- Frames the dark visor in a toy robot's face and covers the edge of the window cut for it.
- Window, half outline as corner points (sideways from the middle, height above the floor, in mm): 0/163.7, 23.3/162, 27/151.8, 32.8/148.6, 32.8/135, 31.2/118.4, 0/116.4; corners rounded.
- The face is domed, with a wall of 1.5 mm. Depths count from its outer skin.
- The visor is a sheet 1.4 mm thick that follows the dome. Its front lies 0.3 mm under the skin and its edge 1.2 mm inside the window's, but 1.7 mm along a flat for its gate at one side. A mask behind presses it forward.
- All of it is fitted from inside the head.
- A child may pull at the edge with 66.8 N.
- Quantity: 200,000 a year.

Visor and mask push forward, so the rim has to stop them and be stopped by the face. A flange 1.4 mm thick reaches about 0.9 mm behind the window's edge and holds against the wall. If a child's grip loads only 10 mm of it, the shear is 66.8/(10 × 1.4) = 4.8 MPa, which ABS bears easily.

Inside, a rebate takes the visor's edge, and a lip covers it by about 0.9 mm, or 0.4 mm at the visor's flat, so neither the gap nor the cut edge shows. The rim stands 0.9 mm off the skin and its inner face flares outward. There is 0.1 mm to the window all round.

Front, rebate and flange follow the dome, so the visor sits at an even depth. The piece is an ABS moulding drawn straight ahead, its parting following the face through the flange. The flange's edge is cut square, and one short stretch at the side is left fuller for the gate.

The model, in build123d:

```python
"""Visor rim."""

import math
from functools import cache
from build123d import *

WALL = 1.5
DRAFT, DOME_DRAFT = 1, 1.5
GAP = 0.1  # between pieces that lie in each other
HEAD_HALF = [(0, 179.3), (15, 178.4), (24, 175.5), (32, 170.4), (38, 163.2), (41.8, 153.5), (43.2, 141.5), (41.7, 129), (38, 120.5), (32.5, 114.2), (24, 111.1), (12, 110.4), (0, 110.4)]
HEAD_CROWN = (0, 140, 3, 2.5, 2)
HEAD_DEPTH, HEAD_FULL = 30, 3
VISOR_HALF = [(0, 163.7, 150), (23.3, 162, 7.5), (27, 151.8, 2.5), (32.8, 148.6, 4), (32.8, 135, 50), (31.2, 118.4, 13.5), (0, 116.4, 150)]
RIM_W, RIM_H, RIM_FLANGE, RIM_FLANGE_T = 2, 0.9, 0.9, 1.4
VISOR_TOP = -0.3
EYE_Z = 139


def tan(degrees):
    return math.tan(math.radians(degrees))


def level(axis, h):
    """The sketch plane across an axis: (y, z) across X, (x, z) across Y, (x, y) across Z."""
    return {"X": Plane.YZ.offset(h), "Y": Plane.XZ.offset(-h), "Z": Plane.XY.offset(h)}[axis]


def flipped(points):
    return [(-p[0], *p[1:]) for p in reversed(points)]


def whole(half):
    return [*half, *flipped([p for p in half if p[0]])]


def turning(points):
    return math.copysign(1, sum(a[0] * b[1] - b[0] * a[1] for a, b in zip(points, [*points[1:], points[0]])))


def stations(points, count=40):
    """Even steps along a smooth outline, each with its outward normal."""
    curve, way = Edge.make_spline([Vector(*p) for p in points], periodic=True), turning(points)
    return [(curve @ (k / count), (curve % (k / count)).cross(Vector(0, 0, way))) for k in range(count)]


def closed(points):
    return Face(Wire([Edge.make_spline(points, periodic=True, parameters=list(range(len(points) + 1)))]))


def figure(points, grow=0):
    """The face inside an outline, grown all round."""
    if len(points[0]) == 2:
        ring = [p + n * grow for p, n in stations(points)]
        return Face(Wire([Edge.make_three_point_arc(a, b, c) for a, b, c in zip(ring[::2], ring[1::2], [*ring[2::2], ring[0]])]))
    way, corners = turning(points), []
    for a, b, c in zip([points[-1], *points], points, [*points[1:], points[0]]):
        before, after = Vector(b[0] - a[0], b[1] - a[1]).normalized(), Vector(c[0] - b[0], c[1] - b[1]).normalized()
        turn = math.atan2(before.cross(after).Z, before.dot(after))
        at = Vector(b[0], b[1]) + (before + after).cross(Vector(0, 0, way)) * (grow / (1 + before.dot(after)))
        r = max(b[2] + grow * math.copysign(1, turn * way), 0.1) if b[2] else 0
        reach = r * math.tan(abs(turn) / 2)
        corners.append((at - before * reach, at + (after - before).normalized() * r * (1 / math.cos(turn / 2) - 1), at + after * reach) if r else (at,))
    edges = []
    for corner, following in zip(corners, [*corners[1:], corners[0]]):
        if len(corner) > 1:
            edges.append(Edge.make_three_point_arc(*corner))
        edges.append(Edge.make_line(corner[-1], following[0]))
    return Face(Wire(edges))


def prism(axis, points, h0, h1, draft=DRAFT, grow=0):
    """An outline extruded along an axis from h0, narrowing toward h1 by its draft."""
    with BuildPart() as part:
        foot = level(axis, h0) * figure(points, grow)
        if draft:
            loft([foot, level(axis, h1) * figure(points, grow - abs(h1 - h0) * tan(draft))], ruled=True)
        else:
            extrude(foot, abs(h1 - h0), level(axis, h1).origin - level(axis, h0).origin)
    return part.part


def block(x0, x1, y0, y1, z0, z1):
    return Solid.make_box(abs(x1 - x0), abs(y1 - y0), abs(z1 - z0), Plane((min(x0, x1), min(y0, y1), min(z0, z1))))


def dome(axis, rim, crown, base, top, full, grow=0):
    """A smooth swelling along an axis from a rim at base to a flat crown (u, v, half sizes, fullness) at top; full: 2 round, 3 plump."""
    u, v, a, b, square = crown
    way, middle, crown_grow = math.copysign(1, top - base), Vector(u, v), grow / 2 if a > 5 else 0
    depth, ring = abs(top - base) + grow, stations(rim)
    rays = [(p - middle).normalized() for p, _ in ring]
    inner = [middle + r / (abs(r.X / (a + crown_grow)) ** square + abs(r.Y / (b + crown_grow)) ** square) ** (1 / square) for r in rays]
    sections = []
    for k in range(13):
        c, s = max(math.cos(k * math.pi / 24), 0), math.sin(k * math.pi / 24)
        f, g = (w / (c**full + s**full) ** (1 / full) for w in (c, s))
        lean = grow - g * abs(top - base) * tan(DOME_DRAFT)
        sections.append(level(axis, base + way * g * depth) * closed([q + (p + n * lean - q) * f for (p, n), q in zip(ring, inner)]))
    with BuildPart() as part:
        loft(sections)
    return part.part


def swelling(rim, crown, deep, full):
    """The height of a dome over a point."""
    u, v, a, b, square = crown
    ring = [p - Vector(u, v) for p, _ in stations(rim, 360)]
    reaches = [(p.normalized().X, p.normalized().Y, p.length) for p in ring]

    def height(x, z):
        r = math.hypot(x - u, z - v) or GAP
        i, k, reach = max(reaches, key=lambda ray: ray[0] * (x - u) + ray[1] * (z - v))
        flat, g = (abs(i / a) ** square + abs(k / b) ** square) ** (-1 / square), 0
        for _ in range(2):
            g = (1 - min(max((r - flat) / (reach - g * deep * tan(DOME_DRAFT) - flat), 0), 1) ** full) ** (1 / full)
        return g * deep

    return height


def draped(height, side, points, low, high, bevel, wider=0):
    """An outline carried through a shell along y; from low to high off the skin its wall leans in by twice the bevel."""

    def ring(grow, y):
        edges = figure(points, grow + wider).outer_wire().edges()
        counts = [max(2, math.ceil(edge.length / 6)) for edge in edges]
        rows = [[edge @ (k / n) for k in range(n + 1)] for edge, n in zip(edges, counts)]
        return Wire([Edge.make_spline([Vector(p.X, side * y(p), p.Y) for p in row], parameters=list(range(len(row)))) for row in rows])

    skin = lambda p: max(height(p.X, p.Y), 4)
    rings = [ring(1.2 * bevel, lambda p: 0), ring(bevel, lambda p: skin(p) + low), ring(-bevel, lambda p: skin(p) + high), ring(-1.5 * bevel, lambda p: 36)]
    return Solid.make_loft(rings, ruled=True)


def patch(skin, tools, less=()):
    """The part of a skin that lies within the tools: a raised panel, a lens or a flange."""
    with BuildPart() as tool:
        add(tools)
        if less:
            add(less, mode=Mode.SUBTRACT)
        add(skin, mode=Mode.INTERSECT)
    return tool.part


HEAD, VISOR = whole(HEAD_HALF), whole(VISOR_HALF)
HEAD_HEIGHT = swelling(HEAD, HEAD_CROWN, HEAD_DEPTH, HEAD_FULL)


@cache
def head_skin(side, grow=0):
    """side: -1 the front, 1 the rear."""
    return dome("Y", HEAD, HEAD_CROWN, 0, side * HEAD_DEPTH, HEAD_FULL, grow)


def window(grow, draft=DRAFT):
    """The visor's outline through the face."""
    return prism("Y", VISOR, -12, -36, draft, grow + 12 * tan(draft))


back, gate_pad = -WALL - GAP / 2, block(20, 40, -35, -5, EYE_Z, EYE_Z + 4)
with BuildPart() as rim:
    add(patch(head_skin(-1, RIM_H), window(-GAP)))
    add(patch(head_skin(-1, back), window(RIM_FLANGE)))
    add(draped(HEAD_HEIGHT, -1, VISOR, -7, -1, -1.4, 0.6) + gate_pad, mode=Mode.INTERSECT)  # squares the flange's edge
    add(head_skin(-1, back - RIM_FLANGE_T), mode=Mode.SUBTRACT)
    add(patch(head_skin(-1, VISOR_TOP + GAP / 2), window(-GAP - 1)), mode=Mode.SUBTRACT)  # rebate for the visor
    add(draped(HEAD_HEIGHT, -1, VISOR, -0.8, 2, -0.6, 0.3 - RIM_W), mode=Mode.SUBTRACT)

result = rim.part
```
